- Lifts a drone from inside a duct, turning clockwise seen from above.
- Must give 2 N at about 21,500 rpm for minutes on end, and 4.1 N at 31,000 rpm in bursts, with 46 mN·m of torque.
- Datum: top face of the motor's bell, z up.
- Motor: flat land 9.6 mm across, shaft 1.5 mm thick and 4 mm long, two M2 threads 5 mm apart and 4 mm deep. The bell is 25 mm across.
- Duct bore: radius 52.4 mm at blade height. The rotor may whirl slightly, so keep at least 1 mm clear.
- Free height: 16 mm above the datum; outside the bell, 8 mm below it.
- Room air, 10 to 35 °C.
- 20,000 a year.

Speed sets the material. A blade weighs about 1.1 g with its centre near 28 mm, so at 31,000 rpm (3,246 rad/s) it pulls 0.0011 × 0.028 × 3,246² = 325 N. At the root, with about 22 mm² of section, that is some 15 MPa, which PA6-GF30 carries with a wide margin.

Two broad blades reach 50.7 mm radius and leave 1.7 mm to the bore. The outer part has a constant pitch of 56 mm, from 15.5° at radius 32 to 10° at the tip. Thickness grows inward to carry the pull, and the trailing edge thins to 0.35 mm.

The hub is 21 mm across and hollow from below, with walls of about 1.3 mm round a solid boss 9.6 mm across. The boss is up to 4 mm thick and sets last, so the mould must feed and pack it directly, or it may hold voids that unbalance the rotor. Three ribs with rounded corners take the blades' pull across the hollow.

The shaft centres the propeller and two M2 × 8 screws drive it. With 4.4 mm of plastic under their heads, 3.6 mm of thread enters the bell.

The part in build123d (millimetres):

```python
"""Propeller CW."""

import math
from build123d import *

DRAFT = 0.6  # degrees, on moulded walls
SCREW_D = 2
PROP_SHAFT_D = 1.5
PROP_HOLES = 5
HUB_D, HUB_H, HUB_WALL, HUB_BOSS_D, HUB_SEAT = 21, 6.5, 1.3, 9.6, 4.4
HUB_RIBS, HUB_RIB, HUB_RIB_PITCH, HUB_FILLET = 3, 1.3, 4, 0.6
LEADING_EDGE_Z, TRAILING_EDGE, BLADE_TAIL, CAMBER = 5.6, 0.35, 1.3, 0.04
BLADE = [(7.2, 10, 23, 3.4), (13.4, 15, 25, 2.2), (19.6, 19, 23, 1.7), (25.8, 21, 19, 1.6),
         (32, 21, 15.5, 1.5), (38.2, 19, 13, 1.4), (44.4, 14.5, 11.5, 1.25), (50.6, 7, 10, 1)]
ON = (Align.CENTER, Align.CENTER, Align.MIN)
CUT = Mode.SUBTRACT


def lean(height, degrees=DRAFT):
    """How far a drafted wall leans over that height."""
    return height * math.tan(math.radians(degrees))


def ways(count, pitch=1):
    return [(k - (count - 1) / 2) * pitch for k in range(count)]


def outline(points, plane=Plane.XZ):
    with BuildSketch(plane) as sketch:
        with BuildLine():
            Polyline(*points, close=True)
        make_face()
    return sketch.sketch


def rod(d, z0, z1, mode=Mode.ADD):
    with Locations((0, 0, min(z0, z1))):
        Cylinder(d / 2, abs(z1 - z0), align=ON, mode=mode)


def block(x, y, root, tip, mode=Mode.ADD, draft=DRAFT):
    """A drafted block along z between the pairs x and y, which hold at its tip."""
    rims = []
    for z, more in ((root, lean(abs(tip - root), draft)), (tip, 0)):
        x0, x1, y0, y1 = min(x) - more, max(x) + more, min(y) - more, max(y) + more
        rims.append(outline([(x0, y0), (x1, y0), (x1, y1), (x0, y1)], Plane.XY.offset(z)))
    loft(rims, ruled=True, mode=mode)


def blade_line(chord, angle, thickness, hand, side):
    """Control points of a section's upper (side 1), middle (0) or lower line (-1), from the round nose to the thin trailing edge.
    The tail keeps the mould's least wall until it tapers"""
    rises = [(0, 0), (0, side * thickness * 0.36), (0.3, 2.4 * CAMBER * chord + side * thickness * 0.7),
             (0.96, 0.16 * CAMBER * chord + side * BLADE_TAIL / 2), (1, side * TRAILING_EDGE / 2)]
    return [(hand * chord * (0.5 - s), LEADING_EDGE_Z - lean(chord * s, angle) + rise) for s, rise in rises]


def blade_section(radius, chord, angle, thickness, hand):
    upper, lower = [blade_line(chord, angle, thickness, hand, side) for side in (1, -1)]
    with BuildSketch(Plane.YZ.offset(radius)) as sketch:
        with BuildLine():
            Bezier(*upper)
            Bezier(*lower)
            Line(lower[-1], upper[-1])
        make_face()
    return sketch.sketch


def hub_pockets():
    """The hub is hollow from below, round the boss that sits on the bell. Ribs carry each blade's pull across the hollow."""
    roof, wall, core = HUB_H - HUB_WALL, HUB_D / 2 - HUB_WALL, HUB_BOSS_D / 2
    with BuildPart() as pockets:
        revolve(outline([(core, 0), (wall + 0.1, 0), (wall, roof), (core + 0.1, roof)]), Axis.Z)
        for y in ways(HUB_RIBS, HUB_RIB_PITCH):
            block((-HUB_D, HUB_D), (y - HUB_RIB / 2, y + HUB_RIB / 2), roof, 0, CUT)
        fillet(pockets.edges() - pockets.edges().group_by(Axis.Z)[0], HUB_FILLET)
    return pockets.part


hand = -1

pockets = hub_pockets()
with BuildPart() as blade:
    loft([blade_section(*row, hand) for row in BLADE])
with BuildPart() as prop:
    with PolarLocations(0, 2):
        add(blade.part)
    r, waist = HUB_D / 2, 3
    revolve(outline([(0, 0), (r - lean(waist, 1), 0), (r, waist), (r - lean(HUB_H - waist, 1), HUB_H), (0, HUB_H)]), Axis.Z)
    add(pockets, mode=CUT)
    # T-mount: a bore for the shaft, and two sunk screws
    with BuildSketch(Plane.XY.offset(HUB_SEAT)):
        SlotCenterToCenter(PROP_HOLES, 4.2)
    extrude(amount=HUB_H, mode=CUT)
    rod(PROP_SHAFT_D + 0.05, 0, HUB_SEAT, CUT)
    with PolarLocations(PROP_HOLES / 2, 2):
        rod(SCREW_D + 0.1, 0, HUB_SEAT, CUT)

result = prop.part
```
